We need the lower of two plates that hold a drone's six arms. Measure from the craft's upright axis, nose toward −y.

- Arm roots: at 0°, 60° and so on from +x, each with M4 threads at radii 136 and 165 mm. The plate must fix each root's direction. A root pulls or pushes 0.7 kN in the plate's plane.
- Spacer webs: six, centred at radius 109 mm, at 30° and every 60°. Each has 2.9 mm screws 46 mm either side of its centre.
- Legs: M4 at x ±88, y ±50 and ±84.
- Converter hangers: M4 at x ±80, y ±96 and ±108.
- Camera bracket: M3 at x ±26, y −143 and −157. Its screws pass the plate from below into four tapped 6 mm pillars, which stand between the two plates.
- Circuit board above: M3 at ±44, ±44.

The leg, hanger and board threads must stay in the plate. Nothing may reach beyond 175 mm from the axis. Weight matters. 100 a year.

The arms' loads are the heavy ones and lie in the plate's plane, so thin sheet is enough: 1.5 mm of 6061, laser cut without tooling and anodised. The shape follows the fixings. A hexagonal ring 34 mm wide runs under the webs, and a tapering lobe reaches out to 171 mm for each arm. At the outer arm screw the lobe is about 26 mm wide. Less the hole, that leaves 33 mm², so 0.7 kN gives 21 MPa.

A close 4.1 mm hole at 165 mm and a radial slot of the same width at 136 mm fix each arm's direction while forgiving spacing errors. Two 12 mm bars cross the open middle to carry the board. A pressed-in M3 standoff needs about 6 mm from its centre to the sheet's edge, and has it here; a 10 mm bar would leave 5 mm, so the edge might bulge and the standoff hold poorly. A windowed tab at the nose takes the camera bracket. Leg, hanger and board positions get holes for pressed-in nuts and standoffs, so nobody has to hold a nut inside the closed frame. Corners have 2 mm radii.

The model, in build123d:

```python
"""Lower plate."""

import math
from build123d import *

ARMS = 6
FORK_SCREWS_R, FORK_FIT = (136, 165), 4.1
PLATE_T = 1.5
FORK_Z = (496, 528)
PLATE_LOBE = 171
LOWER_RING = (92, 126)
PLATE_BAR = 12  # a pressed-in M3 standoff needs about 6 mm from its centre to either edge
WEB_AT = 109
WEB_SCREW_X = 46
NOSE_TAB_Y = -142
NOSE_TAB = (44, 34, 30)
BOARD_HOLE = 44
STRUT_Y = 67
SOCKET_SCREW_X = 88
SOCKET_SCREW_Y = 17
HANGER_Y = 102
HANGER_SCREW_X = 80
HANGER_SCREW_Y = 6
BRACKET_W = 66
BRACKET_SCREWS = [(x, y) for x in (-26, 26) for y in (-157, -143)]
CUT = Mode.SUBTRACT
CLEAR = {2.2: 2.5, 2.5: 2.9, 2.9: 3.3, 3: 3.4, 4: 4.5}  # clearance holes by screw
CLINCH_HOLE = {3: 4.2, 4: 5.4}


def sin(degrees):
    return math.sin(math.radians(degrees))


def cos(degrees):
    return math.cos(math.radians(degrees))


def polar(r, angle):
    return (r * cos(angle), r * sin(angle))


def ring(r, count, start=0):
    return [polar(r, start + 360 * i / count) for i in range(count)]


def corners(x, y):
    return [(x, y), (-x, y), (-x, -y), (x, -y)]


FORK_SCREWS = [p for r in FORK_SCREWS_R for p in ring(r, ARMS)]
SOCKET_SCREWS = [p for side in (-1, 1) for p in corners(SOCKET_SCREW_X, STRUT_Y + side * SOCKET_SCREW_Y)]
HANGER_SCREWS = [p for side in (-1, 1) for p in corners(HANGER_SCREW_X, HANGER_Y + side * HANGER_SCREW_Y)]
LOBES = [Rot(0, 0, 360 * k / ARMS) for k in range(ARMS)]
WEBS = [lobe * Pos(0, WEB_AT, FORK_Z[0]) for lobe in LOBES]
WEB_SCREWS = [tuple((web * Pos(x, 0, 0)).position)[:2] for web in WEBS for x in (-WEB_SCREW_X, WEB_SCREW_X)]


def plate_ring(apothems, lobe_root):
    with BuildSketch() as sketch:
        RegularPolygon(apothems[1], ARMS, major_radius=False)
        with PolarLocations(0, ARMS):
            Polygon((125, -lobe_root), (PLATE_LOBE, -11), (PLATE_LOBE, 11), (125, lobe_root), align=None)
        RegularPolygon(apothems[0], ARMS, major_radius=False, mode=CUT)
        with Locations((0, NOSE_TAB_Y)):  # four pillars join the two plates' tabs into a box that carries the camera
            Rectangle(BRACKET_W, NOSE_TAB[0])
            Rectangle(*NOSE_TAB[1:], mode=CUT)
    return sketch.sketch


def drilled(points, d):
    with Locations(*points):
        Circle(d / 2, mode=CUT)


def frame_holes():
    """A close hole and a close slot set each fork's direction."""
    drilled(FORK_SCREWS[ARMS:], FORK_FIT)
    with PolarLocations(FORK_SCREWS_R[0], ARMS):
        SlotOverall(FORK_FIT + 0.6, FORK_FIT, mode=CUT)
    drilled(WEB_SCREWS, CLEAR[2.9])
    drilled(BRACKET_SCREWS, CLEAR[3])


frame = plate_ring(LOWER_RING, 26)
with BuildPart() as plate:
    with BuildSketch() as sketch:
        add(frame)
        with Locations((0, -BOARD_HOLE), (0, BOARD_HOLE)):
            Rectangle(190, PLATE_BAR)
        fillet(sketch.vertices(), 2)
        frame_holes()
        drilled(SOCKET_SCREWS + HANGER_SCREWS, CLINCH_HOLE[4])
        drilled(corners(BOARD_HOLE, BOARD_HOLE), CLINCH_HOLE[3])
    extrude(amount=PLATE_T)

result = plate.part
```
